A toy robot's right arm swings on this part, which must hold the arm in steps and stop it at both ends. Distances run inward along the shoulder axis from the centre of the arm's ball.

- Trunk bearing: split collar, bore 10.25 mm, from 11.7 to 20.2.
- Stop slot in the collar: radius 7.6, from 17.65 to 20.2, open below a level line 1.68 above the axis.
- Swing: 45 degrees back to 135 forward from hanging.
- Ball: window 8.7 high x 4.7 fore and aft at 11.6; clamp faces 4.36 apart at the centre, where a 2.6 screw passes fore and aft.
- Spring leaf below, from 21.6 to 29: nose radius 1.5, tip 7.0 from the axis when free, about 14 N/mm.
- Room: radius 8.3, inward to 30.
- Arm: 12 mN m when level. Stop: 0.45 N m. A 67 N pull on the hand, 73 mm below, must not take the arm off.
- 100,000 a year.

Wheel, journal, stop and tang are one acetal moulding, since it slides on both collar and leaf. It is drawn along its axis; a slide forms the screw's cross hole.

Twelve lobes, with their tips 8 mm from the axis, give 30-degree steps. In a notch the leaf is pressed back 0.48 mm, so it pushes with 7 N. The flank lifts it 4 mm per radian: 28 mN m before friction, over twice the arm's 12.

The 10.1 mm journal tapers slightly for draft. The wheel behind it can't pass the collar. A key 3.2 wide reaches 7.2 mm and points 45 degrees down and back when the arm hangs. At 0.45 N m it takes about 73 N, or 20 N/mm² at its root. A 67 N pull against the stop would break it, but the arm stays on.

The 8.6 x 4.6 tang is the doubtful section: 4.9 N m sideways is 86 N/mm² if it works alone. The ball's flat leans on the collar and shares it; this needs a test. Blind cores keep the journal's wall near 2 mm.

The part in build123d (millimetres):

```python
"""Right detent wheel. From the ball's centre z runs outward, so distances inward are negative; with the arm hanging, x is up and y to the rear."""

import math
from collections import namedtuple
from build123d import *

DRAFT = 0.6  # on ribs, bosses and bores
Screw = namedtuple("Screw", "d head high pilot clear boss well floor")
BIG = Screw(2.6, 4.9, 2.16, 2.1, 2.8, 5.4, 5.4, 1.6)  # tapping screw 2.6 with its boss and well
SHOULDER = (56, 0, 139)
SHOULDER_RANGE = (-45, 135)
SHOULDER_FACETS = (11.6, 9.3)  # flats on the ball, toward the chest and toward the upper arm
JOURNAL = 10
COLLAR_IN = 35.8
TANG = (8.6, 4.6)
SHOULDER_KEY = (3.2, 7.2, 2.2)  # width, reach and length of the key that stops the arm
DETENT_X, DETENT_R, DETENT_DEPTH, DETENT_LOBES = 28, 8, 0.5, 12
CUT = Mode.SUBTRACT


def tan(degrees):
    return math.tan(math.radians(degrees))


def polar(r, degrees):
    return r * math.cos(math.radians(degrees)), r * math.sin(math.radians(degrees))


def level(axis, at=0):
    """The plane across an axis; on it, (u, v) are the two other coordinates in the order x, y, z."""
    return {"x": Plane.YZ.offset(at), "y": Plane.XZ.offset(-at), "z": Plane.XY.offset(at)}[axis]


def rect(u0, u1, v0, v1, r=0):
    return [(u0, v0, r), (u1, v0, r), (u1, v1, r), (u0, v1, r)]


def oblong(wide, high, r=0, at=(0, 0)):
    return rect(at[0] - wide / 2, at[0] + wide / 2, at[1] - high / 2, at[1] + high / 2, r)


def outline(corners, grow=0):
    """A closed wire through the corners, rounded by their radii and moved out by grow."""
    points = [Vector(c[0], c[1]) for c in corners]
    turn = math.copysign(1, sum(a.cross(b).Z for a, b in zip(points, points[1:] + points[:1])))
    arcs = []
    for k, (point, corner) in enumerate(zip(points, corners)):
        a, b = (point - points[k - 1]).normalized(), (points[(k + 1) % len(points)] - point).normalized()
        bend = math.atan2(a.cross(b).Z, a.dot(b)) * turn
        out = Vector(a.Y + b.Y, -a.X - b.X).normalized() * turn
        point += out * (grow / math.cos(bend / 2))
        r = max(corner[2] + grow * math.copysign(1, bend), 0.25) if corner[2:] and corner[2] else 0
        run, sag = r * math.tan(abs(bend) / 2), math.copysign(r / math.cos(bend / 2) - r, bend)
        arcs.append((point - a * run, point - out * sag, point + b * run))
    edges = []
    for arc, after in zip(arcs, arcs[1:] + arcs[:1]):
        if (arc[0] - arc[2]).length > 1e-6:
            edges.append(Edge.make_three_point_arc(*arc))
        edges.append(Edge.make_line(arc[2], after[0]))
    return Wire(edges)


def prism(axis, corners, a, b, draft=0, grow=0):
    """An outline extruded along an axis from a to b; it widens on the way by the draft."""
    first, last = level(axis, a) * outline(corners, grow), level(axis, b) * outline(corners, grow + abs(b - a) * tan(draft))
    if draft:
        return Solid.make_loft([first, last], ruled=True)
    return Solid.extrude(Face(first), level(axis, b).origin - level(axis, a).origin)


def pin(axis, at, d, a, b, draft=0):
    """A round feature along an axis from a, where it is d across, to b."""
    start, end = (level(axis, w).from_local_coords(at) for w in (a, b))
    place = Plane(start, x_dir=level(axis).x_dir + level(axis).y_dir * 0.7, z_dir=end - start)
    if draft:
        return Solid.make_cone(d / 2, d / 2 + abs(b - a) * tan(draft), abs(b - a), place)
    return Solid.make_cylinder(d / 2, abs(b - a), place)


def detent_blank(side):
    """: lobed wheel, stop key, journal and tang, along z from the centre of the shoulder ball."""
    start, step, wall = DETENT_X - SHOULDER[0], COLLAR_IN - 0.15 - SHOULDER[0], -SHOULDER_FACETS[0] - 0.1
    pitch, valley = 360 / DETENT_LOBES, DETENT_R - DETENT_DEPTH - 0.3
    with BuildPart() as wheel:
        with BuildSketch(Plane.XY.offset(start)):
            with BuildLine():
                for k in range(DETENT_LOBES):
                    ThreePointArc(polar(valley, k * pitch), polar(DETENT_R, (k + 0.5) * pitch), polar(valley, (k + 1) * pitch))
            make_face()
        extrude(amount=step - start)
        add(pin("z", (0, 0), JOURNAL + 0.1, step, wall, -DRAFT))
        add(prism("z", oblong(*TANG, 0.6), wall, 2.8, -DRAFT))
        wide, reach, long = SHOULDER_KEY
        add(prism("z", rect(-wide / 2, wide / 2, JOURNAL / 2 - 1, reach), step, step + long + 0.15, -DRAFT).rotate(Axis.Z, side * (sum(SHOULDER_RANGE) / 2 - 90)))
        add([pin("z", (0, 0), 10.6, start, step - 2, -DRAFT), pin("z", (0, 0), 6, start, wall - 2.2, -DRAFT)], mode=CUT)
    return wheel.part


def detent_hole():
    return pin("y", (0, 0), BIG.clear, -3, 32)


side = -1

with BuildPart() as wheel:
    add(detent_blank(side))
    add(detent_hole(), mode=CUT)

result = wheel.part
```
